Couples a toy quadcopter's rotor shaft to a propeller that the owner can replace.

- Datum: rotor axis, top face of the spacer sleeve (2.6 mm across) on which the part rests.
- Shaft: steel, ground to 1.5 mm, knurled at the end, which stands 4.95 mm above the datum. The shaft must stop there, since this sets the bearings' end float of 0.5 mm.
- Propeller: its underside sits at 1.3 mm. The socket is 4.0 mm across with a flat 1.55 mm from the axis, and 9.6 mm deep. A 1.4 x 4 mm tapping screw crosses the axis at 6.65 mm, parallel to the flat.
- Peak load: 6.1 mN m and 0.55 N upward, at 6,100 rpm.
- Assembly by hand press, once; the screw comes out many times.
- 400,000 a year.

The shaft joint is made once and must never slip, while the propeller joint is opened at home. I press the first and screw the second.

Acetal holds a press fit well and moulds to close sizes. The bore is 1.44 mm for the 1.5 mm shaft, held to ±0.031, so at least 0.029 mm of grip remains. It is blind: its floor is at 4.95 mm, and pressing until the shaft stops sets the end float without a gauge.

The post is 3.9 mm across with a flat 1.5 mm from the axis, which leaves 0.05 mm of play in the propeller. The flat takes the torque. The 1.1 mm cross hole for the screw lies just over 1 mm above the end of the bore, so the screw never meets the shaft.

A flange 5.4 mm wide and 1.3 thick seats the hub. The mould parts under it, with a core pin for the bore and one slide for the cross hole.

The part in build123d (millimetres):

```python
"""Propeller adapter. z is the height over the floor under the craft; the datum, the sleeve's top face, lies at ADAPTER_Z = 88.85."""

import math
from build123d import *

DRAFT = 1
SLOPE = math.tan(math.radians(DRAFT))
SHAFT_GRIP = 0.06
PILOT_D = 1.1
COLLAR_TOP = 85.6
GEAR_Z = 67.5
GEAR_FLOOR = 0.8
SHAFT_D = 1.5
SHAFT_L = 25.5
SHAFT_Z = GEAR_Z + GEAR_FLOOR
END_FLOAT = 0.5
SLEEVE_L = 3
SLEEVE_Z = COLLAR_TOP + END_FLOAT / 2
ADAPTER_Z = SLEEVE_Z + SLEEVE_L
ADAPTER_D, ADAPTER_FLAT, ADAPTER_TOP, FLANGE_D, FLANGE_H = 3.9, 1.5, 97.5, 5.4, 1.3
HUB_Z = ADAPTER_Z + FLANGE_H
CROSS_Z = 95.5


def turned(points):
    """A solid turned about z from its (radius, height) corners."""
    with BuildPart() as body:
        with BuildSketch(Plane.XZ):
            Polygon(*points, align=None)
        revolve(axis=Axis.Z)
    return body.part


def pin(d, tip, root, slope=SLOPE):
    """A drafted boss or hole along z: d across at the height tip, wider toward the height root."""
    return turned([(0, tip), (d / 2, tip), (d / 2 + slope * abs(root - tip), root), (0, root)])


def bore(d, floor, mouth, lead=0.3):
    """A straight seat along z, with a lead-in at its mouth."""
    back = math.copysign(lead, floor - mouth)
    return turned([(0, floor), (d / 2, floor), (d / 2, mouth + back), (d / 2 + lead * 0.6, mouth), (0, mouth)])


def rod_y(d, x, z, y0, y1):
    return Solid.make_cylinder(d / 2, y1 - y0, Plane((x, y0, z), z_dir=(0, 1, 0)))


def flatted_post(more, top):
    """The adapter's post, or with play added the propeller's seat on it."""
    with BuildPart() as post:
        with BuildSketch(Plane.XY.offset(HUB_Z)):
            Circle(ADAPTER_D / 2 + more)
            split(bisect_by=Plane.YZ.offset(ADAPTER_FLAT + more), keep=Keep.BOTTOM)
        extrude(amount=top - HUB_Z, taper=DRAFT * 0.6)
    return post.part


def adapter_cross_hole():
    return rod_y(PILOT_D, 0, CROSS_Z, -ADAPTER_D, ADAPTER_D)


with BuildPart() as adapter:
    add(flatted_post(0, ADAPTER_TOP))
    chamfer(adapter.faces().sort_by(Axis.Z)[-1].edges(), 0.3)
    add(pin(FLANGE_D, HUB_Z, ADAPTER_Z))
    add([bore(SHAFT_D - SHAFT_GRIP, SHAFT_Z + SHAFT_L, ADAPTER_Z), adapter_cross_hole()], mode=Mode.SUBTRACT)

result = adapter.part
```
